Removable floor of a vehicle's engine bay; one a year. Datum: centreline (x) and front edge (y), in mm.

- Bolts up to two frame rails with M10 at x ±470, y 295, 635 and 965. The frame above is 990 wide and 1,135 long.
- Engine with pump and air cleaner, 111 kg: four M10 mounts at x ±185, y 745 and 1,050.
- Two tanks, 40 L of oil on the left and 20 L of fuel on the right, centred at x ±325, y 295: M8 screws at ±90, ±180 from each centre, and a 40 mm drain boss in the middle.
- Oil cooler: M8 at x −385, y 560 and 800.
- Two batteries, 37 kg, in a welded tray at x 0, y 295. An exhaust heat shield is welded on at x 237, y 525.
- Sump plug above x 0, y 900, reached from below.
- Rain and spills must run out. Bumps to 3 g; grass and stones beneath.

Everything heavy in the bay stands on this floor, and it must come off from below. One flat plate does that without ribs to catch on the ground. I laser cut it from 8 mm S235, 990 × 1,135 mm, about 70 kg.

The engine governs the thickness. At 3 g it puts 1.63 kN on each side, 285 mm inboard of the rail bolts: 465 N m. The plate's own weight adds 102 N m. Spread over about 500 mm of plate less the 80 mm sump hole, with a modulus of 4,480 mm³, that is 127 MPa, against a yield of 235. Standing still, the engine sags the plate by about 3 mm, and at 3 g by about 9 mm; its pipes must allow both.

The M10 places are 11 mm clearance holes. The ten M8 places are tapped, so tanks and cooler need no nuts underneath. Two 50 mm holes clear the tank drain bosses, and an 80 mm hole gives a socket room at the sump plug. Five 20 mm holes, one under the batteries and four toward the corners, drain water and spills.

CAD program (build123d, mm):

```python
"""Belly plate. Its front edge lies at y 815 and its underside at z 0; y runs to the rear."""

from build123d import *

SIDES = (-1, 1)  # left, right
UP = (Align.CENTER, Align.CENTER, Align.MIN)


def corners(x, y):
    return [(-x, -y), (x, -y), (x, y), (-x, y)]


CLEAR = {3: 3.4, 4: 4.5, 5: 5.5, 6: 6.6, 8: 9, 10: 11, 12: 13.5, 16: 17.5, 20: 22}  # clearance holes
HALF = 495
TUBE = 50
INNER = 155  # inner face of an inner frame, which this plate isn't bolted to
FRAME_X = (HALF - TUBE / 2, INNER + TUBE / 2)  # outer and inner frame
KNEE_Y = 815
TAIL_Y = 1950
BELLY_T = 8
BELLY_BOLTS = [(s * FRAME_X[0], y) for s in SIDES for y in (1110, 1450, 1780)]
TANK_X = 325
TANK_Y = 1110
TANK_BOLTS = corners(90, 180)
BELLY_WAYS = {50: [(s * TANK_X, TANK_Y) for s in SIDES], 80: [(0, 1715)], 20: [(0, TANK_Y), *[(s * 410, y) for s in SIDES for y in (890, 1905)]]}  # tank drains, sump plug, rain and spills
ENGINE_AT = Vector(0, 1530, 450)
ENGINE_FEET = [(s * 185, y) for s in SIDES for y in (30, 335)]
COOLER_AT, COOLER_FEET = (-385, 1495), ((0, -120), (0, 120))


def drill(diameter, points, depth=None):
    """Holes along z: through, or so deep under each point or place."""
    with Locations(*points):
        if depth is None:
            Hole(diameter / 2)
        else:
            with Locations((0, 0, -depth)):
                Cylinder(diameter / 2, depth, align=UP, mode=Mode.SUBTRACT)


def block(size, foot=(0, 0, 0), mode=Mode.ADD):
    """A box that stands on a point or place."""
    with Locations(foot):
        Box(*size, align=UP, mode=mode)


def shifted(points, by):
    return [(by[0] + x, by[1] + y) for x, y in points]


with BuildPart() as belly:
    block((2 * HALF, TAIL_Y - KNEE_Y, BELLY_T), (0, (TAIL_Y + KNEE_Y) / 2, 0))
    drill(CLEAR[10], BELLY_BOLTS + shifted(ENGINE_FEET, tuple(ENGINE_AT)))
    drill(8, [p for s in SIDES for p in shifted(TANK_BOLTS, (s * TANK_X, TANK_Y))] + shifted(COOLER_FEET, COOLER_AT))
    for diameter, points in BELLY_WAYS.items():
        drill(diameter, points)

result = belly.part
```
